Background: in a ring light, red side-firing LEDs shine inward through this part onto a wafer. It lines the opening and must hide the single LEDs.

Requirements, from the opening's centre, with z = 0 on the inner face of the lower cover:
1. Inner face flush with both covers' openings: octagon 125 mm across, corners cut by 17 mm, R1.5.
2. The upper cover's underside is at z = 5.5 mm. The part hangs from it, and the lower cover must not press on it.
3. Stay clear of a circuit board at z = 4.5 to 5.3 mm. The board's opening is the same octagon, enlarged by 3.4 mm all round.
4. LED centres lie 12 mm behind the inner face, 5.4 mm apart.
5. Covers are aluminium; everything may warm by 40 K.
6. Whatever fixes the part must stay out of the opening.
7. 200 a year, without moulds.

Hiding the LEDs takes a diffuser and some distance. I use red diffusing acrylic with a 3 mm wall. That leaves 9 mm from its outer face to the LED centres, 1.7 times their pitch, so the beams overlap first. One ring is laser-cut from sheet, so there are no joints at the corners to show.

It is skimmed to 5.4 mm, which leaves 0.1 mm above the lower cover.

Heat settles the fixing. Acrylic outgrows aluminium by about 80 x 47e-6 x 40 = 0.15 mm at the corners, so a rigid bond would be strained. A rebate 1.5 mm wide and 1 mm high along the upper outer edge takes an elastic bead, which shears by about 15%. The remaining 1.5 mm lip keeps the bead out of the opening. Only the lip stands level with the board, 1.9 mm clear of it, so the window is lined up with the upper opening before the bead sets.

CAD program (build123d, mm):

```python
"""Window, lip up. Here z = 0 is its underside, 0.1 above the lower cover's inner face."""

from build123d import *

THICK = 8
OPENING = 125
OPENING_CUT = 17
OPENING_R = 1.5
TOP_T = 1
FRAME_T = THICK - TOP_T
COVER_T = 1.5
PLAY = 0.2
WINDOW_H = FRAME_T - COVER_T - PLAY / 2
WINDOW_WALL = 3
BEAD_W, BEAD_H = 1.5, 1  # the window's rebate for a bead of elastic polyurethane, which takes up the acrylic's growth when warm


def octagon(across, cut, radius):
    with BuildSketch() as shape:
        Rectangle(across, across)
        chamfer(shape.vertices(), cut)
        fillet(shape.vertices(), radius)
    return shape.sketch


APERTURE = octagon(OPENING, OPENING_CUT, OPENING_R)

with BuildPart() as window:
    with BuildSketch():
        add(APERTURE)
        offset(amount=WINDOW_WALL)
        add(APERTURE, mode=Mode.SUBTRACT)
    extrude(amount=WINDOW_H - BEAD_H)
    with BuildSketch(Plane.XY.offset(WINDOW_H - BEAD_H)):  # the lip keeps the bead out of the opening
        add(APERTURE)
        offset(amount=WINDOW_WALL - BEAD_W)
        add(APERTURE, mode=Mode.SUBTRACT)
    extrude(amount=BEAD_H)

result = window.part
```
